- Parts the coils from the iron at each end of a motor's stator, and keeps them off rotor and housing.
- Datum: the core's end face and axis. Twelve teeth, 3.6 mm wide, run from 16.2 to 24.1 mm radius; slot mouths are 1.9 mm.
- Paper slot liners, 0.18 mm thick, stand 2.5 mm out of the core along the teeth. During winding their lips also line both sides of the slot mouths.
- Each tooth gets 50 turns of 0.53 mm wire. The coil is 1.5 mm thick at the inner end and 3.65 mm at the outer.
- A winding needle 1.2 mm wide passes between neighbouring teeth.
- Room: rotor 29.4 mm across; housing bore 52.2 mm; 8.7 mm of height, but 7.3 mm within 17 mm of the axis.
- 220 V; windings of class F. 20,000 a year.

Twelve spokes with walls at both ends are a moulding. PBT with 30 % glass in a V0 grade insulates and resists the pull of the wire.

Each spoke is as wide as its tooth and 3.1 mm high, so wire leaves the liner's edge onto plastic and not onto iron. Its top edges are rounded 0.6 mm to spare the enamel. The windows between spokes fit round the liners, which place the part. A 2.5 mm high rim ties the spokes.

Walls 1.1 mm thick stand at both ends of each coil: 5.2 mm high at the bore, 7.35 mm at the outside, each 0.6 mm over the wire there. The inner wall starts at 15.1 mm radius, 0.4 mm off the rotor. The outer parts stay within 25.9 mm.

Weak spot: the inner walls are plain blocks, and their corners leave 1.3 mm at the bore. The paper lips take 0.36 mm of that, so the 1.2 mm needle passes only once the corners are bevelled.

The part in build123d (millimetres):

```python
"""End insulator 60."""

import math
from collections import namedtuple
from functools import cache
from build123d import *

Bearing = namedtuple("Bearing", "name bore outer width grams")
Seal = namedtuple("Seal", "shaft outer width case grams")
Circlip = namedtuple("Circlip", "shaft thick groove slot band lug")  # DIN 471
Pin = namedtuple("Pin", "d length r", defaults=[0])  # ISO 8752; r: a dowel's distance from the axis
Wave = namedtuple("Wave", "outer inner thick high free newtons")
Key = namedtuple("Key", "width high length seat back angle")  # DIN 6885; back: from the shaft's end; angle: as the rotor stands
Socket = namedtuple("Socket", "name flange thick pitch screw shell high barrel deep pin pin_pitch grams")  # MIL-DTL-5015 box mount
Hood = namedtuple("Hood", "at high foot top front rear wall corner")  # foot, top: half widths; front, rear: the foot's ends from the socket's axis
Lug = namedtuple("Lug", "name ring thick reach barrel high")
STOCK, GRAVITY_STOCK = 0.5, 1.2  # on machined faces of pressure and gravity die castings
NIP = 0.2  # the front bearing stands this far out of its hub, so that the retainer clamps it
GASKET_FITTED = 0.8
SHIM = 0.2  # steel, between a wave washer and the aluminium
SLOTS = 12
SHEET, LINER = 0.5, 0.18
CUFF = 2.5  # a liner stands this far out of the stack, and its lips this far up the coils: the creepage from wire to iron
SLOT_TURN = math.pi / SLOTS  # from a tooth's middle to a slot's
GUARD_PROUD = 0.6  # an end insulator's walls stand this far over the coils' heads
BOX_LUG, CAP_LUG = Lug("Earth lug M4", 8, 0.8, 6.4, 4.2, 6), Lug("Narrow earth lug M4", 7.2, 0.8, 5.4, 2.4, 4.5)
BOSS_RECESS = 3
COVER_LONG = 46
CAP_BAY = 7.3
CAP_EARTH_X = 4.9
SOCKET_32 = Socket("MS3102A-32-17P, 4 pins, 500 V 80 A", 57.2, 4, 44.45, 4, 50.8, 21.5, 47.6, 10, 5.7, 17, 110)
SOCKET_20 = Socket("MS3102A-20-4P, 4 pins, 500 V 23 A", 38.1, 3, 29.4, 3, 31.75, 16.5, 28.6, 8, 2.4, 9, 36)


class Frame:
    """A frame's sizes, and what follows from them. Names that end in _at or _end are z values.

    
    plate, neck: the flange's thickness at its corners, and where the housing begins
    ear, ear_edge, channel: half a flat's width, the radius at its edges, and the radius in the corner channel
    dish: the seal carrier's face as (radius, z); centre: thread and depth in the shaft's end
    retainer: bore, outside and thickness; windows: pitch radius and diameter; tongue: width and depth
    stator_grip, core_grip, ring_grip: interference on the diameter; the stator's is 1.2 per mille or more, which lasts to a housing at 125 C
    lane: what two coils leave free down their slot for the winding needle; edge: the radius that the wire is pulled round
    turns, strand: a coil's turns and its bare wire; parallel: a phase's four coils lie in parallel, else in series
    gap_r, shoe, root: radii of the stator's bore, the slots' tops and their floors; mouth: a slot's opening
    collar, seat, rear_shoulder: the shaft's diameters before, under and behind the rotor's sheets
    rated, peak: N m; radial: the load across the shaft, N."""

    box = cap_at = None
    parallel = False
    eyes = side_grooves = top_grooves = ()
    boss_d, boss_high = 80, 3  # the rear shield's pilot for the cover

    def __init__(self):
        self.half, self.bore_r = self.side / 2, self.stator_d / 2
        self.carrier_r = self.pilot / 2 - 1.5
        self.lip_r = self.retainer[0] / 2
        self.flange_stock = GRAVITY_STOCK if self.box else STOCK
        self.hub_end = self.bearing_at + self.front.width
        self.hub_face = self.hub_end - NIP
        self.stack_end = self.stack_at + self.stack
        self.pin_at = self.stack_end - 4  # its tip clocks and keys the stator, in a notch that runs the whole stack
        self.insulator = CUFF + self.edge
        self.sheets = round(self.stack / SHEET)
        self.magnet_r = self.gap_r - self.air_gap
        self.core_r = self.magnet_r - self.magnet
        self.boss_z = self.shield_end + self.boss_high
        self.seat_floor = self.boss_z - BOSS_RECESS - self.wall
        self.rear_at = self.seat_floor - SHIM - self.wave.high - self.rear.width
        self.cover_bore_r = self.boss_d / 2
        self.cover_at = self.shield_end + (GASKET_FITTED if self.box else 0)
        self.end = self.cover_at + COVER_LONG if self.box else self.end
        self.lug = BOX_LUG if self.box else CAP_LUG
        self.earth_point = (self.socket.pin_pitch / 2, self.half, self.earth_at) if self.box else (CAP_EARTH_X, self.half, self.cap_at + CAP_BAY)

    def beside(self, x, gap):
        """At this distance along a tooth, how far it is from its middle to a gap down the middle of the slot."""
        return x * math.tan(SLOT_TURN) - gap / 2 / math.cos(SLOT_TURN)

    def build(self, x):
        """A coil's thickness at this distance along its tooth."""
        return self.beside(x, self.lane) - self.tooth / 2 - LINER

    def head_z(self, x):
        """The coils' rear faces."""
        return self.stack_end + self.insulator + self.build(x)

    def screw_points(self, z, turn=1):
        """The frame's four screws, one beside each corner; turn = -1 gives the other side of each corner."""
        return circle_of(self.screw_circle / 2, [turn * self.screw_angle + 90 * k for k in range(4)], z)


class Frame180(Frame):
    stands_at, yaw = (0, 0), 0
    side, corner, plate, neck = 180, 18, 20, 20
    pilot, pilot_high, bolt_circle, bolt_hole = 114.3, 3.2, 200, 13.5  # the standard 180 mm servo flange
    screw, screw_circle, screw_angle, screw_pocket, screw_long, rear_screw_long = 8, 186, 33.5, 15, 25, 20
    ear, ear_edge, channel = 59, 4, 13
    groove_w, side_grooves = 5, ((-48.5, 12), (-38.5, 9), (-28.5, 6), (-18.5, 3.5), (18.5, 3.5), (28.5, 6), (38.5, 7))  # height, depth
    housing_end, shield_end = 222, 228
    shaft_d, shaft_out, shoulder, centre = 42, 110, 5, (16, 32)
    key = Key(12, 8, 90, 5, 5, 325)
    dish = ((36, -3.2), (38, -1.2), (45, -1.2), (46, -2.2), (49.5, -2.2), (50, -3.2))
    seal, seal_at = Seal(45, 65, 8, "red-brown", 30), -2.7
    box, socket, box_screw_long = Hood(191.5, 34.2, 32, 29, 41.5, 29.5, 3, 3), SOCKET_32, 45
    eyes = ((49, 97), (-49, 117))
    front, rear = Bearing("6209", 45, 85, 19, 410), Bearing("6206", 30, 62, 16, 200)
    bearing_at, carrier_back, wall, spigot, cord, ribs, rib_w = 10, 2, 5, 6, 2, 8, 4
    clip, wave = Circlip(45, 1.75, 42.5, 1.85, 4.7, 6.7), Wave(61.6, 52.3, 0.7, 2.8, 5.5, 120)
    retainer, retainer_r, retainer_screw, retainer_long, retainer_angles = (78, 130, 6.35), 56, 5, 16, (0, 90, 180, 270)
    dowel, dowel_angles = Pin(3, 12, 47), (45, 225)
    stator_d, gap_r, stack_at, stack, tooth, shoe, root, mouth = 166, 50, 58, 110, 13, 53, 73, 3.7
    lane, edge, guard, wire = 3.4, 1.5, 2.5, 3.4
    air_gap, band, magnet, ring, windows = 1, 0.4, 5, 4, (34, 10)
    collar, seat, rear_shoulder, tongue = 54, 48, 38, (8, 2.5)
    wire_hole, earth_at = (197, 22), 174
    stator_grip, pin, core_grip, ring_grip = 0.2, Pin(4, 8), 0.05, 0.09
    turns, strand, parallel, grade, coil_grams, magnet_grams = 98, 1.06, True, "N38SH", 222, 50
    rated, peak, rpm, amps, radial, kg = 27, 67, 1500, 16, 1600, 25.5


class Frame130(Frame):
    stands_at, yaw = (204.5, 101), -2.4
    side, corner, plate, neck = 130, 14, 12, 20
    pilot, pilot_high, bolt_circle, bolt_hole = 110, 5, 145, 9  # the standard 130 mm servo flange
    screw, screw_circle, screw_angle, screw_pocket, screw_long, rear_screw_long = 6, 136, 33.5, 11.5, 25, 20
    ear, ear_edge, channel = 43.5, 4, 9
    groove_w, side_grooves = 3, ((-33.5, 6), (-28, 5), (-22.5, 4), (22.5, 4), (28, 5), (33.5, 3))  # height, depth
    top_grooves = ((-33.5, 2.5), (-28, 2.5), (28, 2.5), (33.5, 2.5))
    housing_end, shield_end = 115, 123
    shaft_d, shaft_out, shoulder, centre = 22, 55, 7, (6, 22)
    key = Key(6, 6, 40, 3.5, 0, 340)
    dish = ((27, -5), (28, -4.2), (31, -4.2), (32, -3.4), (39, -3.4), (39.5, -4.2), (48.5, -4.2), (49, -5))
    seal, seal_at = Seal(25, 47, 7, "steel", 22), -5
    box, socket, box_screw_long = Hood(90.5, 24.5, 19.7, 19.2, 20.5, 20.5, 2.2, 2.5), SOCKET_20, 35
    front, rear = Bearing("6305", 25, 62, 17, 230), Bearing("6204", 20, 47, 14, 106)
    bearing_at, carrier_back, wall, spigot, cord, ribs, rib_w = 8, 0, 4, 5, 1.5, 8, 3.5
    clip, wave = Circlip(25, 1.2, 23.9, 1.3, 3, 4.4), Wave(46.6, 39.2, 0.6, 2.2, 3.9, 90)
    retainer, retainer_r, retainer_screw, retainer_long, retainer_angles = (56, 100, 4.76), 43, 4, 12, (0, 90, 180, 270)
    dowel, dowel_angles = Pin(3, 12, 34.3), (45, 225)
    stator_d, gap_r, stack_at, stack, tooth, shoe, root, mouth = 120, 38, 43.5, 45, 9.6, 40.2, 52.6, 3.2
    lane, edge, guard, wire = 2.9, 1, 2, 2.2
    air_gap, band, magnet, ring, windows = 0.8, 0.3, 4, 3, (23, 9)
    collar, seat, rear_shoulder, tongue = 34, 28, 26, (6, 2)
    wire_hole, earth_at = (101, 9), 91.5
    stator_grip, pin, core_grip, ring_grip = 0.15, Pin(3, 6), 0.03, 0.06
    turns, strand, grade, coil_grams, magnet_grams = 49, 1, "N38SH", 49, 12.5
    rated, peak, rpm, amps, radial, kg = 6, 18, 2500, 6, 490, 7.4


class Frame80(Frame):
    stands_at, yaw = (355.5, -65), -5.5
    side, corner, plate, neck = 80, 6, 8, 12
    pilot, pilot_high, bolt_circle, bolt_hole = 70, 3, 90, 6  # the standard 80 mm servo flange
    screw, screw_circle, screw_angle, screw_pocket, screw_long, rear_screw_long = 4, 83.5, 58, 8, 16, 12
    ear, ear_edge, channel = 26, 2, 6.5
    housing_end, shield_end, end, cap_at, cover_screw_long = 108, 113, 140, 88.5, 30
    shaft_d, shaft_out, shoulder, centre = 19, 35, 5, None
    key = Key(6, 6, 25, 3.5, 0, 130)
    dish = ((16, -0.6), (16.6, 0), (24, 0), (25.2, -0.6), (30.8, -0.6), (32, -3))
    seal, seal_at = Seal(20, 28, 4, "red-brown", 2.5), -0.6
    front, rear = Bearing("6204", 20, 47, 14, 106), Bearing("6202", 15, 35, 11, 45)
    bearing_at, carrier_back, wall, spigot, cord, ribs, rib_w = 7, 2, 3, 4, 1, 6, 5
    clip, wave = Circlip(20, 1.2, 19, 1.3, 2.6, 4), Wave(34.6, 29, 0.4, 1.7, 3.8, 60)
    retainer, retainer_r, retainer_screw, retainer_long, retainer_angles = (42, 63, 2.66), 28, 2.5, 25, (90, 210, 330)
    dowel, dowel_angles, boss_d = Pin(2, 6, 27), (30, 150), 71
    stator_d, gap_r, stack_at, stack, tooth, shoe, root, mouth = 74, 22, 35, 51, 5.6, 23.4, 32.6, 2.2
    lane, edge, guard, wire = 1.9, 0.7, 1.5, 1.4
    air_gap, band, magnet, ring, windows = 0.6, 0.2, 3, 2.5, None
    collar, seat, rear_shoulder, tongue = 26, 21, 19, (4, 1.5)
    stator_grip, pin, core_grip, ring_grip = 0.09, Pin(2, 4), 0.025, 0.045
    turns, strand, grade, coil_grams, magnet_grams = 55, 0.65, "N45SH", 22.5, 6
    rated, peak, rpm, amps, radial, kg = 2.39, 7.1, 3000, 3, 390, 3.0


class Frame60(Frame):
    stands_at, yaw = (151.5, -150.5), -5.1
    side, corner, plate, neck = 60, 4, 7.5, 11
    pilot, pilot_high, bolt_circle, bolt_hole = 50, 3, 70, 5.5  # the standard 60 mm servo flange
    screw, screw_circle, screw_angle, screw_pocket, screw_long, rear_screw_long = 3, 63, 58, 6.4, 14, 10
    ear, ear_edge, channel = 20, 1.5, 4.75
    housing_end, shield_end, end, cap_at, cover_screw_long = 93, 97, 129, 78.5, 35
    shaft_d, shaft_out, shoulder, centre = 14, 30, 5, (5, 12)
    key = Key(5, 5, 20, 3, 2, 220)
    dish = ((16.4, -1), (17.6, 0), (22.4, 0), (22.7, -3))
    seal, seal_at = Seal(15, 24, 5, "black", 2.5), -1
    front, rear = Bearing("6202", 15, 35, 11, 45), Bearing("6001", 12, 28, 8, 22)
    bearing_at, carrier_back, wall, spigot, cord, ribs, rib_w = 7, 2, 2.5, 4, 1, 6, 5.4
    clip, wave = Circlip(15, 1, 14.3, 1.1, 2.2, 3.6), Wave(27.6, 23, 0.3, 1.4, 3.4, 40)
    retainer, retainer_r, retainer_screw, retainer_long, retainer_angles = (31, 47, 2.28), 20.3, 2, 20, (90, 210, 330)
    dowel, dowel_angles, boss_d, boss_high = Pin(2, 6, 20.3), (30, 150), 52, 4
    stator_d, gap_r, stack_at, stack, tooth, shoe, root, mouth = 54, 15, 29, 49, 3.6, 16.2, 24.1, 1.9
    lane, edge, guard, wire = 1.6, 0.6, 1.1, 1.4
    air_gap, band, magnet, ring, windows = 0.5, 0.2, 2.5, 2, None
    collar, seat, rear_shoulder, tongue = 20, 17, 16, (4, 1.2)
    stator_grip, pin, core_grip, ring_grip = 0.08, Pin(2, 4), 0.02, 0.04
    turns, strand, grade, coil_grams, magnet_grams = 50, 0.53, "N45SH", 12.5, 3.2
    rated, peak, rpm, amps, radial, kg = 1.27, 3.9, 3000, 2.8, 245, 1.6


def polar(r, angle):
    return r * math.cos(math.radians(angle)), r * math.sin(math.radians(angle))


def circle_of(r, angles, z):
    return [(*polar(r, angle), z) for angle in angles]


F180, F130, F80, F60 = FRAMES = Frame180(), Frame130(), Frame80(), Frame60()


def drafted(sketch, start, end, draft, edge=0):
    """The sketch's faces, narrowing from z = start to z = end, where their edges are rounded."""
    solids = []
    for face in sketch.faces():
        solid = Solid.extrude_taper(face if face.normal_at().Z > 0 else -face, (0, 0, abs(end - start)), draft)
        if edge:
            solid = solid.fillet(edge, solid.faces().sort_by(Axis.Z)[-1].edges())
        solids.append((solid if end > start else solid.mirror(Plane.XY)).translate((0, 0, start)))
    return solids


def insulator_rim(f):
    return f.root / math.cos(SLOT_TURN) + 0.8 * f.guard


@cache
def make_end_insulator(f):  # the liners' cuffs stand in its windows, and place it
    with BuildPart() as spoke:
        with Locations((f.shoe - 0.5, 0, 0)):
            Box(f.root - f.shoe + 1, f.tooth, f.insulator, align=(Align.MIN, Align.CENTER, Align.MIN))
        fillet(spoke.edges().filter_by(Axis.X).group_by(Axis.Z)[-1], f.edge)
        for face, back in ((f.shoe, f.gap_r + 0.1), (f.root, f.root + f.guard)):  # these walls keep a coil's head off the rotor and off the housing
            with BuildSketch(mode=Mode.PRIVATE) as guard:
                with Locations(((face + back) / 2, 0)):
                    Rectangle(abs(face - back), 2 * f.beside(face, f.mouth))
            add(drafted(guard.sketch, 0, f.insulator + f.build(face) + GUARD_PROUD, 0.6))
    with BuildPart() as insulator:
        with BuildSketch():
            Circle(insulator_rim(f))
            RegularPolygon(f.root, SLOTS, major_radius=False, rotation=180 / SLOTS, mode=Mode.SUBTRACT)
        extrude(amount=CUFF)
        with PolarLocations(0, SLOTS):
            add(spoke.part)
    return insulator.part


result = make_end_insulator(F60)
```
